A robot's suction head floats on four greased steel rods, and each rod needs a guide in the plate above; that makes 1,200 guides a year. The plate is 12 mm thick, with 22 mm bores at ±59 mm from its centre both ways, and a 30 mm washer on each rod has to land on its upper face; a second plate hangs 137 mm below and rises by 25. The rod is 15.9 mm in diameter, with a 22 mm shoulder, cut to suit, that strikes the guide at full stroke, and round it stands a spring of 34 mm outside and 26 inside, pushing up. Sacks may press on the head as far as 89 mm off centre without jamming it.

Jamming sets the length. A push 89 mm off centre on a guide of length L costs about 2 × friction × 89/L of its force. In the plate's own 12 mm it would lock; at 69.5 mm and a friction of 0.2, the loss is 2 × 0.2 × 1.28, about half, and the head still slides.

There is no need for extra height: the bush hangs down inside the spring. Its body is 22 mm there, which leaves 2 mm a side to the coils.

A 34 mm collar, 3 thick, sits under the plate. The spring presses it upward, and so does the rod's shoulder at full stroke, so neither can push the bush out of its seat. The seat is 22.03 mm for a press fit and ends 0.5 mm below the plate's upper face, so that the washer lands on the plate.

Phosphor bronze runs well on greased steel. Bore and seat are turned in one chucking, to keep them in line.

The part in CadQuery (millimetres):

```python
"""Guide bush, upright on its lower end at z = 0; the plate's upper face is at z = 70."""

import cadquery as cq

PRESS = 0.03

UPPER_T = 12
BUSH_D, BUSH_L, BUSH_COLLAR = 22, 70, 3  # the spring, and the rod's shoulder at full stroke, press the collar against the upper plate
SPRING_D = 34
ROD_D = 16

lead = 0.5

result = (
    cq.Workplane("XY")
    .circle(BUSH_D / 2)
    .extrude(BUSH_L - UPPER_T - BUSH_COLLAR)
    .faces(">Z")
    .workplane()
    .circle(SPRING_D / 2)
    .extrude(BUSH_COLLAR)
    .faces(">Z")
    .workplane()
    .circle((BUSH_D + PRESS) / 2)
    .extrude(UPPER_T - 0.5)
    .faces(">Z")
    .workplane()
    .hole(ROD_D)
    # a lead-in at both ends, outside and in the bore
    .faces("<Z or >Z")
    .edges()
    .chamfer(lead)
)
```
